Between the centre wheel and the next pinion of a clock train sits one arbor, turning eight times an hour. That arbor is yours.

Measure from the inner face of the front plate; the back plate's inner face is at 27.5. Both plates are 2 mm brass with 1.2 mm pivot holes and oil sinks outside. End play should be 0.1 to 0.3 mm.

The driver has 80 teeth, module 0.3, 25° pressure angle, shift -0.35, and lies at 24.9 to 25.9, 13.5 mm away. The arbor carries a brass wheel, 1 mm thick with a 2 mm bore, at 20 to 21, which must run true and never slip.

Load at the leaves is up to 1.5 N, while the hands are being set. It should run for years on one oiling, with little friction. We make 300 a year.

Eight turns for one of an 80-tooth wheel gives ten leaves. At a 25° pressure angle and a shift of +0.2, a hobbed pinion keeps full flanks from 2 x 0.8 / sin² 25° = 9 leaves up, so ten are safe.

Leaves and arbor are one piece of 42CrMo4, turned, hobbed and hardened, with the pivots and the wheel seat ground afterwards. Nothing can then work loose or run out of true.

The leaves run from 21 to 26.5, which covers the driver with room on both sides. Their front end is the shoulder for the wheel. The seat is 2.02 mm across, a 0.02 mm press, and stays below the 2.37 mm root of the leaves, so the wheel has a real face to stand against. The rest of the arbor is 1.9 mm, so the wheel slides over it freely.

Pivots of 1.17 mm keep friction low. Their shoulders stand 0.1 mm from each plate, 0.2 mm of play in all.

The model, in FreeCAD:

```python
"""Third pinion."""

from math import acos, cos, degrees, pi, radians, sin, tan

import FreeCAD as App
import Part
from FreeCAD import Vector

TIGHT = 0.02
SHAKE = 0.1
GAP = 27.5
PLATE_T = 2
BACK = GAP + PLATE_T
PIVOT = 1.17
PRESSURE_ANGLE = 25
SHIFT, TOPPED, BACKLASH = 0.2, 0.3, 0.1  # in modules
THIRD_PINION = (0.3, 10, SHIFT)


def polar(r, angle):
    return r * cos(radians(angle)), r * sin(radians(angle))


def tip(gear):
    module, count, shift = gear
    return module * (count / 2 + 1 + shift - TOPPED * (count <= 12))


def root(gear):
    module, count, shift = gear
    return module * (count / 2 - 1.25 + shift)


SEAT = 2
SLIM = SEAT - 0.1  # a train arbor, over which its wheel passes
THIRD_LEAVES = (21, 26.5)
LEAD = 0.2  # length of the lead-in cone


def tooth_gap(gear, z0, z1):
    """The space between two involute teeth, centred on +x."""
    module, count, shift = gear
    angle = radians(PRESSURE_ANGLE)
    base, floor, top = module * count / 2 * cos(angle), root(gear), tip(gear) + 0.02 * module
    middle = (base + top) / 2

    def flank(r, side):
        roll = acos(min(base / r, 1))
        half = (pi / 2 - 2 * shift * tan(angle) + BACKLASH) / count - tan(angle) + angle + tan(roll) - roll
        return Vector(*polar(r, side * degrees(half)), z0)

    apex = Vector(top + module, 0, z0)
    wire = Part.Wire([
        Part.makeLine(flank(floor, -1), flank(base, -1)),
        Part.Arc(flank(base, -1), flank(middle, -1), flank(top, -1)).toShape(),
        Part.makeLine(flank(top, -1), apex),
        Part.makeLine(apex, flank(top, 1)),
        Part.Arc(flank(top, 1), flank(middle, 1), flank(base, 1)).toShape(),
        Part.makeLine(flank(base, 1), flank(floor, 1)),
        Part.makeLine(flank(floor, 1), flank(floor, -1)),
    ])
    return Part.Face(wire).extrude(Vector(0, 0, z1 - z0))


gear = THIRD_PINION
leaves = THIRD_LEAVES

# stepped shaft, as (radius, z) points
points = [
    (0, 0.2 - PLATE_T),
    (PIVOT / 2, 0.2 - PLATE_T),
    (PIVOT / 2, SHAKE),
    (SLIM / 2, SHAKE),
    (SLIM / 2, leaves[0] - 2),
    ((SEAT + TIGHT) / 2, leaves[0] - 2 + LEAD),
    ((SEAT + TIGHT) / 2, leaves[0]),
    (tip(gear), leaves[0]),
    (tip(gear), leaves[1]),
    (SLIM / 2, leaves[1]),
    (SLIM / 2, GAP - SHAKE),
    (PIVOT / 2, GAP - SHAKE),
    (PIVOT / 2, BACK - 0.2),
    (0, BACK - 0.2),
]
profile = Part.makePolygon([Vector(r, 0, z) for r, z in points + points[:1]])
shaft = Part.Face(profile).revolve(Vector(0, 0, 0), Vector(0, 0, 1), 360)

# the first tooth is on +x
gap = tooth_gap(gear, *leaves)
count = gear[1]
gaps = [gap.rotated(Vector(0, 0, 0), Vector(0, 0, 1), (i + 0.5) * 360 / count) for i in range(count)]

result = shaft.cut(gaps).removeSplitter()
Part.show(result)
```
